This fitting returns warm water to a clear bath, up to 10 l/min at 40 °C. We need 400 a year.

Datum: the inner face of a flat pad on the bath's outside. z points outward along the hose, x runs along the wall.
- The pad is 5 mm thick with a 20.5 mm hole. Inside it lies the bath wall, 4.7 mm thick, with a 29 mm hole on the same axis.
- A gasket 20 x 28 x 2 mm, pressed to 1.7 mm, seals on the pad's inner face. An M20 x 1.5 back nut, 6 mm high, pulls from outside.
- The hose has 12 mm bore and takes a clip.
- Wall and pad lean 6° outward at the top. A glass vessel 106 mm across stands upright, its axis at x 27, z −66. Stay 4 mm clear of it, though the bath may shift 1 mm along the wall and 0.5 mm across.

The water must leave toward −x, along the wall and not onto the glass.

The glass decides the shape. Seating on the pad, not on the wall's inside, lets the 28 mm flange sink into the 29 mm hole, so the nozzle ends only 10 mm behind the pad. With its end edge rounded to 3 mm it stays 6.2 mm from the vessel, or 5.4 mm when the bath has shifted.

The end is closed by a 1.2 mm floor, and the water leaves through a slot on the −x side, 11 x 5 mm. That is 50 mm² against 64 mm² in the 9 mm bore, so 10 l/min leaves at 3.4 m/s and carries along the wall.

Outside, the M20 x 1.5 thread runs to z 17, well past the nut at z 5 to 11. The barb follows, 12.5 mm with a 13.5 mm ridge that keeps the clip on.

Acetal stands warm water and threads cleanly. Everything but the slot is round, so at 400 a year I turn it from bar and mill the mouth.

The model, in build123d:

```python
"""Inlet nozzle. Turns the warm water along the wall and away from the nearest vessel, so that it runs round the whole bath. z = 0 is the inside of the port pad."""

from build123d import *

CUT = Mode.SUBTRACT
BARB_D = 12.5
BARB_L = 24
BARB_RIDGE = (13.5, 15)
BULKHEAD_L, GASKET, NOZZLE_D, NOZZLE_H, NOZZLE_MOUTH = 17, 1.7, 18, 10, (11, 5)


def outline(points, plane=Plane.XY):
    """A sketch through corners (u, v) or (u, v, radius)."""
    with BuildSketch() as sketch:
        with BuildLine():
            Polyline(*[p[:2] for p in points], close=True)
        make_face()
        for u, v, radius in (p for p in points if len(p) == 3):
            fillet(sketch.vertices().sort_by_distance((u, v, 0))[0], radius)
    return sketch.sketch.moved(plane.location)


def turned(*points):
    """Revolves a half section of (radius, z) about Z."""
    revolve(outline(points, Plane.XZ), Axis.Z)


def barb(z):
    """The outside of a barb for 12 mm hose, from its root at z upward; the clip sits behind its ridge."""
    r, (ridge, at) = BARB_D / 2, BARB_RIDGE
    return [(r, z), (r, z + at), (ridge / 2, z + at), (ridge / 2, z + at + 1), (r - 0.7, z + BARB_L)]


NOZZLE_MOUTH_Z = -GASKET - 2.1 - NOZZLE_MOUTH[1] / 2

r, floor, flange = NOZZLE_D / 2, NOZZLE_MOUTH_Z - NOZZLE_MOUTH[1] / 2, -GASKET - 2
with BuildPart() as nozzle:
    turned((0, -NOZZLE_H), (r, -NOZZLE_H, 3), (r, flange), (14, flange), (14, -GASKET), (9.1, -GASKET), (9.1, 1.3), (10, 1.3), (10, BULKHEAD_L - 1), (9, BULKHEAD_L),  # M20 x 1.5
           *barb(BULKHEAD_L), (4.5, BULKHEAD_L + BARB_L), (4.5, floor), (0, floor))
    with BuildSketch(Plane.YZ):
        with Locations((0, NOZZLE_MOUTH_Z)):
            SlotOverall(*NOZZLE_MOUTH)
    extrude(amount=-NOZZLE_D, mode=CUT)

result = nozzle.part
```
